Four of these hold the roof plate of a small racing drone 30 mm above its floor plate, so 2,000 are needed a year. An M3 screw enters 6 mm from below; another enters from above by 4.5 mm at the front and 6 mm at the rear. In a tumble on wet grass the roof is pushed sideways with 100 N, shared by the four. A camera bracket stands with its face 3.5 mm from the axis of each front one. On the rear pair a soft moulded sleeve, 5.0 mm across its gripping ribs, must stretch over both ends and stay put.

Each post takes 25 N at its top. With both ends held, the end moment is 25 x 15 = 375 N mm. A 5.2 mm diameter round an M3 thread has a section modulus of 12.3 mm³, so the stress is 30.5 MPa, far below the yield of aluminium 6061-T6. That diameter also stretches the 5.0 mm sleeve by 0.2 mm and clears the camera bracket by 0.9 mm.

The post is turned from bar and is the same at both ends, so it cannot be fitted upside down. Each thread is 7.5 mm deep, more than either screw needs. Between the ends the diameter drops to 4.5 mm to save weight; the drilled holes still leave 1 mm of wall there. Short tapers lead into this waist, so the sleeve slides over without catching. Black anodising guards against wet grass.

The model, in FreeCAD:

```python
"""Post."""

import math
import FreeCAD as App
import Part
from FreeCAD import Vector

POST_L = 30
POST_D, POST_WAIST_D, POST_END_L, POST_TAPER_L, POST_CHAMFER = 5.2, 4.5, 7, 1.5, 0.2
POST_THREAD, POST_THREAD_L, POST_TAP_DRILL, POST_DRILL_L, POST_MOUTH_D = 3, 7.5, 2.5, 9.5, 3.3

end, waist, top = POST_D / 2, POST_WAIST_D / 2, POST_L / 2
point = POST_TAP_DRILL / 2 / math.tan(math.radians(59))
half = [(waist, top - POST_END_L - POST_TAPER_L), (end, top - POST_END_L), (end, top - POST_CHAMFER), (end - POST_CHAMFER, top),
        (POST_MOUTH_D / 2, top), (POST_THREAD / 2, top - (POST_MOUTH_D - POST_THREAD) / 2), (POST_THREAD / 2, top - POST_THREAD_L),
        (POST_TAP_DRILL / 2, top - POST_THREAD_L), (POST_TAP_DRILL / 2, top - POST_DRILL_L), (0, top - POST_DRILL_L - point)]
outline = half + [(r, -z) for r, z in reversed(half)]
profile = Part.Face(Part.makePolygon([Vector(r, 0, z) for r, z in outline + outline[:1]]))

result = profile.revolve(Vector(0, 0, 0), Vector(0, 0, 1), 360)
Part.show(result)
```
